An oil-carrying glass cutter needs its handle, which is both the grip and the oil tank. Positions run rearward from the handle's front face.

- Front: takes a brass nose unit with an M9 x 1.25 shank. Its shoulder stops 1.4 mm ahead of the face, its 7.4 mm end face tightens at 7.6 mm, and a 7 x 2 O-ring on a 7.2 mm relief seals at the mouth.
- A 6.83 mm bush, 3 mm long, is pressed in with its front at 9.3 mm.
- Rear: takes a cap with an M7 x 1 shank 8.5 mm long, and a 5.6 x 1.8 O-ring under a 9 mm collar.
- Holds at least 2.5 ml of thin mineral oil.
- At most 125 mm long, 14 mm thick and 25 g.
- Bears about 2.3 Nm of bending at the front joint, and 560 N of clamping.
- Must not slip in oily fingers.
- 20,000 a year.

Weight and clamping settle the material. Brass would weigh about 52 g in this shape, and the joint presses 560 N / 6.4 mm² = 87 MPa on its step, too much for common plastics. Aluminium 6063-T6 bears it at about 17 g.

The stock is an extrusion with 30 lengthwise ribs, 12 mm across. Turning 44 ring grooves over it leaves a grid of small pyramids without knurling. Behind the front lip the wall is thinnest, 0.95 mm, where a groove passes over the 9.2 mm undercut that clears the front thread. Bending there is 2.3 Nm / 71 mm³ = 32 MPa.

The front mouth is countersunk at 120 degrees, which wedges the O-ring inward onto its relief. Behind the step, a 6.8 mm seat is reamed for the bush. The tank is 6.7 mm across and narrows to 6 mm toward the rear, which keeps 1.5 mm of wall in the 9 mm waist. At 108 mm long it holds about 3 ml. Paint stays off threads and seal faces.

CAD program (CadQuery, mm):

```python
"""Handle."""

import math
import cadquery as cq

NOSE_THREAD = 9
CAP_THREAD = 7
CAP_PITCH = 1
NOSE_SHANK_L = 9
TAP_L = 9.5
NOSE_GAP = 1.4
RUN_OUT = 0.4  # turned cones run out this far above the ribs, on the diameter
HANDLE_L, TAIL_D, TAIL_EDGE = 108, 10, 0.4
HANDLE_D, HANDLE_RIBS, HANDLE_FLUTE = 12, 30, 0.4
GRIP_PITCH, GRIP_GROOVES, GRIP_ROOT_D, MOUTH_EDGE = 1.5, 44, 11.1, 0.7
GRIP_FLANK, GRIP_FLOOR = 52, 0.1  # the groove's rounded root is drawn as a flat
WAIST = [(67, HANDLE_D + RUN_OUT), (69, 11), (86, 9), (95, 9), (101, TAIL_D)]  # (x, diameter)
HANDLE_BORE = CAP_THREAD - CAP_PITCH
TANK_D, TANK_L = 6.7, 78  # oil tank of 3.1 ml with the bore
CUP_D, CUP_ANGLE = 10.4, 120  # countersunk mouth, which wedges the front O-ring into its relief
STOP_X, UNDERCUT_D, UNDERCUT_L = NOSE_SHANK_L - NOSE_GAP, 9.2, 1.9  # the nose unit's end is screwed tight on this step
BUSH_SEAT_D, BUSH_SEAT_L = 6.8, 6  # reamed behind the step for the stop bush


def drill_point(d, angle=118):
    """Length of a cone over a diameter."""
    return d / 2 / math.tan(math.radians(angle / 2))


def ribbed(d, count, depth):
    """Section of a bar with lengthwise 90 degree flutes."""
    flute = [(d / 2, -2 * depth / d), (d / 2 - depth, 0), (d / 2, 2 * depth / d)]
    polar = [(r, math.tau * i / count + a) for i in range(count) for r, a in flute]
    return [(r * math.cos(a), r * math.sin(a)) for r, a in polar]


front, rear, over = NOSE_THREAD / 2, CAP_THREAD / 2, WAIST[0][1] / 2
floor, depth = GRIP_FLOOR / 2, over - GRIP_ROOT_D / 2
flank = depth / math.tan(math.radians(GRIP_FLANK))
groove = [(-floor - flank, over), (-floor, over - depth), (floor, over - depth), (floor + flank, over)]
grip = [(GRIP_PITCH * (i + 1) + x, r) for i in range(GRIP_GROOVES) for x, r in groove]

profile = [
    (0, CUP_D / 2), (0, over - MOUTH_EDGE), (MOUTH_EDGE, over), *grip, *[(x, d / 2) for x, d in WAIST],
    (HANDLE_L - TAIL_EDGE, TAIL_D / 2), (HANDLE_L, TAIL_D / 2 - TAIL_EDGE),
    (HANDLE_L, rear), (HANDLE_L - TAP_L, rear), (HANDLE_L - TAP_L, HANDLE_BORE / 2),
    (TANK_L + drill_point(TANK_D - HANDLE_BORE), HANDLE_BORE / 2), (TANK_L, TANK_D / 2),
    (STOP_X + BUSH_SEAT_L, TANK_D / 2), (STOP_X + BUSH_SEAT_L, BUSH_SEAT_D / 2),
    (STOP_X, BUSH_SEAT_D / 2), (STOP_X, UNDERCUT_D / 2), (STOP_X - UNDERCUT_L, UNDERCUT_D / 2),
    (STOP_X - UNDERCUT_L, front), (drill_point(CUP_D - NOSE_THREAD, CUP_ANGLE), front),
]
turned = cq.Workplane("XY").polyline(profile).close().revolve(360, (0, 0, 0), (1, 0, 0))

handle = (
    cq.Workplane("YZ")
    .polyline(ribbed(HANDLE_D, HANDLE_RIBS, HANDLE_FLUTE))
    .close()
    .extrude(HANDLE_L)
    .intersect(turned)
)

result = handle
```
